Please design the closure that seals a 96-well sample plate and lets a sampler draw through it.

Datum: plate centre, at the level of the well rims; x along the rows, y toward row A.
- Well centres: x = ±4.5 to ±49.5 mm and y = ±4.5 to ±31.5 mm, at 9 mm pitch. Column 1 is at -x.
- Round mouths, 8.25 to 8.35 mm across.
- Room: 127.76 x 85.48 mm, 2 mm up, 3 mm down into the wells.

A 0.71 mm needle comes down each well's axis, at 2 N at most, 40 times; pipette tips with 1 mm ends do too. Each opening must shut again by itself.

It goes on under a hand roller (60 N) and comes off in a gloved hand (10 N), with no clamp or tool. The row H side must be recognisable.

It meets water, 70% ethanol, -20 °C and 121 °C steam. Mass limit 20 g. We need 200,000 a year, with the first tools under €40,000.

Steam, cold and repeated flexing point to a tear-resistant silicone of about 50 Shore A. Compression moulding keeps the tool simple enough for the budget.

A 1 mm sheet carries 96 hollow plugs, 2.2 mm deep. Each is 8.45 mm across at its band, so it is squeezed by 0.05 to 0.25 mm with ±0.05 mm on the plug. It narrows to 8.07 mm at the root, which puts the grip 1.4 mm below the rim. A 0.8 mm radius leads it in.

Each 0.7 mm floor has a shallow groove in both faces, leaving 0.5 mm lips that bend easily. A 3 mm slit, cut after the cure, removes nothing and passes 1.9 mm unstretched.

Pulled straight, all the plugs would resist together; the thin sheet instead peels column by column. Two 16 mm wide tabs at the column 12 end start the peel, one ribbed underneath. Cut corners mark row H. The whole weighs about 15 g.

The model, in FreeCAD:

```python
"""Mat, the same way up as in the brief. z = 0 is at the undersides of the plugs; the well rims, the brief's datum, are at z = PLUG_H."""

import math
import FreeCAD as App
import Part
from FreeCAD import Vector

PITCH, COLUMNS, ROWS = 9, 12, 8
LENGTH, WIDTH = 122, 80
SHEET_T = 1
CUT_CORNER = 6.5  # at H1 and H12: they mark the side of row H
CORNER_R = 0.8
TAB_L, TAB_W = 6, 16
RIBS, RIB_PITCH = 3, 2
RIB_L, RIB_W, RIB_H = 8, 0.8, 0.2
RIB_FROM_END, RIB_FROM_SIDE = 4, 6.5  # to the middle of the ribs
WELL_D = 8.3
INTERFERENCE = 0.15  # at the band: it seals and presses the lips together, and the floor doesn't buckle
PLUG_D = WELL_D + INTERFERENCE  # held to 0.05 each way
PLUG_H = 2.2
BACK_TAPER = 8  # narrower at the root, so that it grips below the rim and doesn't creep out
LEAD_IN_R = 0.8
HOLLOW_D = 6.5
HOLLOW_DRAFT = 2
FLOOR_T = 0.7
GROOVE_L, GROOVE_W, GROOVE_FLAT = 6.2, 1, 0.8
GROOVE_DEPTH = 0.1  # leaves lips of 0.5, and as much against tearing beyond the slit's ends
SLIT_L = 3
HAIRLINE = 0.002  # a cut has no width: it is drawn so wide at its middle, running out to nothing at both tips
TOP = PLUG_H + SHEET_T
LIP_LOW, LIP_HIGH = GROOVE_DEPTH, FLOOR_T - GROOVE_DEPTH
WELLS = [
    Vector((i - (COLUMNS - 1) / 2) * PITCH, (j - (ROWS - 1) / 2) * PITCH, 0)
    for i in range(COLUMNS)
    for j in range(ROWS)
]


def polygon(points):
    """A flat face with the given corners."""
    return Part.Face(Part.makePolygon(points + points[:1]))


def outline():
    """The sheet from above, with its cut corners and tabs."""
    x, y = LENGTH / 2, WIDTH / 2
    return polygon([
        Vector(-x + CUT_CORNER, -y, PLUG_H),
        Vector(x - CUT_CORNER, -y, PLUG_H),
        Vector(x, -y + CUT_CORNER, PLUG_H),
        Vector(x, -y + TAB_W, PLUG_H),
        Vector(x - TAB_L, -y + TAB_W, PLUG_H),
        Vector(x - TAB_L, y - TAB_W, PLUG_H),
        Vector(x, y - TAB_W, PLUG_H),
        Vector(x, y, PLUG_H),
        Vector(-x, y, PLUG_H),
        Vector(-x, -y + CUT_CORNER, PLUG_H),
    ])


def rib(x, y):
    """One rib along y, with round ends, under the sheet."""
    r = RIB_W / 2
    s = RIB_L / 2 - r
    z = PLUG_H - RIB_H
    a, b = Vector(x + r, y - s, z), Vector(x + r, y + s, z)
    c, d = Vector(x - r, y + s, z), Vector(x - r, y - s, z)
    wire = Part.Wire([
        Part.LineSegment(a, b).toShape(),
        Part.Arc(b, Vector(x, y + s + r, z), c).toShape(),
        Part.LineSegment(c, d).toShape(),
        Part.Arc(d, Vector(x, y - s - r, z), a).toShape(),
    ])
    return Part.Face(wire).extrude(Vector(0, 0, RIB_H))


def sheet():
    """The web that carries the plugs, with the ribs of its tab."""
    web = outline().extrude(Vector(0, 0, SHEET_T))
    corners = [e for e in web.Edges if e.BoundBox.ZLength > SHEET_T / 2]
    web = web.makeFillet(CORNER_R, corners)
    x, y = LENGTH / 2 - RIB_FROM_END, WIDTH / 2 - RIB_FROM_SIDE
    ribs = [rib(x + (i - (RIBS - 1) / 2) * RIB_PITCH, y) for i in range(RIBS)]
    return web.multiFuse(ribs).removeSplitter()


def channel(length, z0, w0, z1, w1):
    """A room along x with sloping sides: w0 wide at height z0, w1 wide at z1 above it."""
    x = -length / 2
    profile = polygon([
        Vector(x, -w0 / 2, z0),
        Vector(x, w0 / 2, z0),
        Vector(x, w1 / 2, z1),
        Vector(x, -w1 / 2, z1),
    ])
    return profile.extrude(Vector(length, 0, 0))


def plug():
    """The outside of one plug: back taper, lower groove, and a lead-in whose crest is the sealing band."""
    r = PLUG_D / 2 - LEAD_IN_R + LEAD_IN_R / math.tan(math.radians(45 - BACK_TAPER / 2))
    body = Part.makeCone(r, r - PLUG_H * math.tan(math.radians(BACK_TAPER)), PLUG_H)
    body = body.makeFillet(LEAD_IN_R, [e for e in body.Edges if e.CenterOfMass.z < 0.01])
    return body.cut(channel(GROOVE_L, 0, GROOVE_W, LIP_LOW, GROOVE_FLAT))


def hollow():
    """The room in one plug: cup and upper groove."""
    depth = TOP - FLOOR_T
    r = HOLLOW_D / 2
    cup = Part.makeCone(r - depth * math.tan(math.radians(HOLLOW_DRAFT)), r, depth, Vector(0, 0, FLOOR_T))
    return cup.fuse(channel(GROOVE_L, LIP_HIGH, GROOVE_FLAT, FLOOR_T, GROOVE_W)).removeSplitter()


def slit():
    """The knife cut through one floor."""
    profile = polygon([
        Vector(-SLIT_L / 2, 0, 0),
        Vector(0, -HAIRLINE / 2, 0),
        Vector(SLIT_L / 2, 0, 0),
        Vector(0, HAIRLINE / 2, 0),
    ])
    return profile.extrude(Vector(0, 0, FLOOR_T))


def at_wells(shape):
    """A copy of the shape at every well."""
    return [shape.translated(well) for well in WELLS]


mat = sheet().multiFuse(at_wells(plug())).removeSplitter()
mat = mat.cut(at_wells(hollow()))
mat = mat.cut(at_wells(slit()))

result = mat
Part.show(result)
```
